Pressure housing for a thruster's motor and gears; 300 a year. Sea outside: 8.5 MPa. Stations in mm rise toward the nose.

Outside:
- Can: bore 33; recess 50.1 seats at 54.5; two 1.5 mm O-rings; six M2.5 screws on a 45 circle.
- Strut collar: bore 54, from 61.5 to 83; its lip, 60 to 61.5, has a flat 24 off axis at 90°.
- M4 anode screw at 66, 135°.
- Vehicle clamp: bore 59, width 25, ahead of the collar.

Inside:
- Two 608 bearings from 47, with circlip.
- Planet carrier 30, turning from 64.4 to 68.9.
- Ring gear 40 × 6.5 at 69.
- Gear cover 42, from 75.6 to 77.
- Stator 50 × 14 at 82; its windings, 46.8 across, reach back to 78.
- Bearing plate 51, rim from 102.2 to 104.
- Key 2 × 2 × 16 for stator and plate, ending at 104, 0°.
- Cap: two O-rings in a 52 bore, 105 to 110.5; seats at 117; three M3 set screws at 113.5, from 0°.

The wall must hold 8.5 MPa, carry the stator's heat to the sea and hold both shafts on one axis. 6061-T6, turned and hard anodised, does all three. The dry bores, from 47 to 104, and the anode's thread must be masked first: a coat would close the 22 mm bearing seat to 21.96, and the zinc needs bare metal.

The bores step outward from the bearing seat to the mouth, so the bearings, gears and motor enter from the nose and the seats are cut in one chucking. The thinnest full ring is where the collar's seat overlaps the stator bore: 53.87 outside, 50.05 inside, about 125 MPa against 240 yield.

The neck is 32.91 mm, which leaves room for anodising inside the 33 mm can. Its two grooves are 1.2 mm deep from the can's bore, so a 1.5 mm cord is squeezed by a fifth.

The bore opens to 53.6 at the set screws, so the cap's O-rings pass their holes untouched. The keyway runs out into a groove at station 88, where 3.5 mm of wall remains. The anode's hole is blind and leaves 3.2 mm beneath it, but only 1.5 mm to the corner of the ring gear's seat.

CAD program (FreeCAD, mm):

```python
"""Housing."""

import math
import FreeCAD as App
import Part
from FreeCAD import Vector

RUN = 0.05
COAT = 0.04  # what hard anodising adds to a diameter: the wet fits leave room for it
GROOVE_W = 2
GROOVE_DEPTH = 1.2
COLLAR_SEAT_D = 54
COLLAR_END_Z = 83
COLLAR_LIP = 1.5
COLLAR_KEY_R = 24  # a flat in the lip clocks the struts
ANODE_ANGLE = 135
ANODE_SCREW_Z, ANODE_THREAD = 66, 5.2
CAN_BORE = 33
FLANGE_END_Z = 60
CAN_SCREWS, CAN_SCREW_CIRCLE_D = 6, 45
STATOR_D = 50
STACK_Z = 82
STATOR_KEY_W, STATOR_KEY_LENGTH, STATOR_KEY_R = 2, 16, 23.9  # one key clocks stator and bearing plate in the housing
GEAR_Z, GEAR_W = 69, 6.5
RING_D = 40
COVER_D = 42
REAR_BEARING = (8, 12.5, 22, 7)  # 608: bore, inner ring, outside, width
REAR_BEARING_Z, REAR_BEARINGS = 47, 2
BORE_CLIP_D, BORE_CLIP_T = 23, 1  # DIN 472
BODY_D = 59  # takes the vehicle's saddle clamp
BODY_END_Z = 117
NECK_Z = 44.5
SPIGOT_D, SPIGOT_Z = 50, 54.5
NECK_GROOVES_Z = (47, 50.6)
WELL_D, WELL_Z = 35, 63.6
CAVITY_D, CAVITY_Z = 48.8, 77
SEAL_BORE, MOUTH_D = 52, 52.6
RELIEF_D, RELIEF_W, RELIEF_ANGLE = 53.6, 3.2, 30  # keeps the cap's O-rings off the set screws' holes
PLATE_D = 51
PLATE_Z = 102.2
PLATE_RIM_T = 1.8
CAP_SCREW_Z, CAP_SCREW_ANGLES = 113.5, (0, 120, 240)
LIP_Z = FLANGE_END_Z + COLLAR_LIP
BORE_CLIP_Z = REAR_BEARING_Z + REAR_BEARINGS * REAR_BEARING[3]
COVER_Z = GEAR_Z + GEAR_W + 0.1
STATOR_KEY_Z = PLATE_Z + PLATE_RIM_T - STATOR_KEY_LENGTH
CAP_Z = PLATE_Z + PLATE_RIM_T + 0.1
RELIEF_Z, RELIEF_END_Z = CAP_SCREW_Z - RELIEF_W / 2, CAP_SCREW_Z + RELIEF_W / 2


def tan(degrees):
    return math.tan(math.radians(degrees))


def polar(radius, degrees):
    return radius * math.cos(math.radians(degrees)), radius * math.sin(math.radians(degrees))


def R(size):
    """A corner with this radius."""
    return "radius", size


def C(size):
    """A corner with this chamfer."""
    return "chamfer", size


def corners(points):
    """Works the corners of a closed outline of (x, z[, corner]). Each gives its point, the two ends of its chamfer, or three points of its arc."""
    worked = []
    for k, (x, z, *corner) in enumerate(points):
        here = Vector(x, 0, z)
        if not corner:
            worked.append([here])
            continue
        kind, size = corner[0]
        before, after = points[k - 1], points[(k + 1) % len(points)]
        back = (Vector(before[0], 0, before[1]) - here).normalize()
        on = (Vector(after[0], 0, after[1]) - here).normalize()
        if kind == "chamfer":
            worked.append([here + back * size, here + on * size])
            continue
        half = back.getAngle(on) / 2
        leg = size / math.tan(half)
        middle = here + (back + on).normalize() * (size / math.sin(half) - size)
        worked.append([here + back * leg, middle, here + on * leg])
    return worked


def outline(points):
    """The face of a closed outline in the XZ plane."""
    worked = corners(points)
    edges = []
    for corner, following in zip(worked, worked[1:] + worked[:1]):
        if len(corner) == 3:
            edges.append(Part.Arc(*corner).toShape())
        elif len(corner) == 2:
            edges.append(Part.LineSegment(*corner).toShape())
        edges.append(Part.LineSegment(corner[-1], following[0]).toShape())
    return Part.Face(Part.Wire(edges))


def half_section(outside, inside):
    """The face of a turned piece, from its outside and its inside as (diameter, station[, corner]), both from rear to front."""
    return outline([(d / 2, *rest) for d, *rest in outside + inside[::-1]])


def band(inner_d, outer_d, z, length):
    """A plain ring or groove."""
    base = Vector(0, 0, z)
    return Part.makeCylinder(outer_d / 2, length, base).cut(Part.makeCylinder(inner_d / 2, length, base))


def radial_hole(diameter, depth, radius, z, degrees):
    """A hole into a round face, its depth counted from the radius. The tool starts 1 mm outside."""
    x, y = polar(radius + 1, degrees)
    return Part.makeCylinder(diameter / 2, depth + 1, Vector(x, y, z), Vector(-x, -y, 0))


KEY_HALF = math.sqrt((SPIGOT_D / 2) ** 2 - COLLAR_KEY_R**2)
CAN_SCREW_AT = [polar(CAN_SCREW_CIRCLE_D / 2, k * 360 / CAN_SCREWS) for k in range(CAN_SCREWS)]
NECK_D = CAN_BORE - RUN - COAT
COLLAR_FIT_D = COLLAR_SEAT_D - RUN - 2 * COAT
CAN_SCREW_THREAD = 5
RUN_OUT_W = 2  # a groove in which the keyway ends: it lies in the full wall, well ahead of the collar's seat
RELIEF = [
    (SEAL_BORE, RELIEF_Z - (RELIEF_D - SEAL_BORE) / 2 / tan(RELIEF_ANGLE)), (RELIEF_D, RELIEF_Z),
    (RELIEF_D, RELIEF_END_Z), (MOUTH_D, RELIEF_END_Z + (RELIEF_D - MOUTH_D) / 2 / tan(RELIEF_ANGLE)),
]
HOUSING = (
    [
        (NECK_D, NECK_Z, C(0.5)), (NECK_D, SPIGOT_Z), (SPIGOT_D, SPIGOT_Z, C(0.5)), (SPIGOT_D, LIP_Z), (COLLAR_FIT_D, LIP_Z, C(0.5)),
        (COLLAR_FIT_D, COLLAR_END_Z + 0.1), (BODY_D, COLLAR_END_Z + 0.1, C(0.2)), (BODY_D, BODY_END_Z, C(0.2)),
    ],
    [
        (REAR_BEARING[2] - 3, NECK_Z), (REAR_BEARING[2] - 3, REAR_BEARING_Z), (REAR_BEARING[2], REAR_BEARING_Z), (REAR_BEARING[2], WELL_Z, C(0.5)),
        (WELL_D, WELL_Z, R(1)), (WELL_D, GEAR_Z), (RING_D, GEAR_Z), (RING_D, COVER_Z, C(0.3)), (COVER_D, COVER_Z), (COVER_D, CAVITY_Z, C(0.3)),
        (CAVITY_D, CAVITY_Z, R(1)), (CAVITY_D, STACK_Z), (STATOR_D + RUN, STACK_Z), (STATOR_D + RUN, PLATE_Z), (PLATE_D, PLATE_Z),
        (PLATE_D, CAP_Z - 0.5), (SEAL_BORE, CAP_Z - 0.1), *RELIEF, (MOUTH_D, BODY_END_Z, C(0.3)),
    ],
)

housing = half_section(*HOUSING).revolve(Vector(0, 0, 0), Vector(0, 0, 1), 360)

cuts = [band(CAN_BORE - 2 * GROOVE_DEPTH, CAN_BORE, z, GROOVE_W) for z in NECK_GROOVES_Z]
cuts.append(band(REAR_BEARING[2], BORE_CLIP_D, BORE_CLIP_Z, BORE_CLIP_T + 0.1))
cuts.append(band(STATOR_D, SEAL_BORE, STATOR_KEY_Z, RUN_OUT_W))
cuts.append(Part.makeBox(STATOR_KEY_W, STATOR_KEY_W, STATOR_KEY_LENGTH, Vector(STATOR_KEY_R, -STATOR_KEY_W / 2, STATOR_KEY_Z)))
cuts.append(Part.makeBox(4 * KEY_HALF, 4, LIP_Z - SPIGOT_Z, Vector(-2 * KEY_HALF, COLLAR_KEY_R, SPIGOT_Z)))
for x, y in CAN_SCREW_AT:
    cuts.append(Part.makeCylinder(2.5 / 2, CAN_SCREW_THREAD, Vector(x, y, SPIGOT_Z)))
    cuts.append(Part.makeCylinder(2.05 / 2, CAN_SCREW_THREAD + 0.8, Vector(x, y, SPIGOT_Z)))
for a in CAP_SCREW_ANGLES:
    cuts.append(radial_hole(3, 5, BODY_D / 2, CAP_SCREW_Z, a))
cuts.append(radial_hole(4, ANODE_THREAD, COLLAR_SEAT_D / 2, ANODE_SCREW_Z, ANODE_ANGLE))
cuts.append(radial_hole(3.3, ANODE_THREAD + 1.1, COLLAR_SEAT_D / 2, ANODE_SCREW_Z, ANODE_ANGLE))

for tool in cuts:
    housing = housing.cut(tool)

result = housing.removeSplitter()
Part.show(result)
```
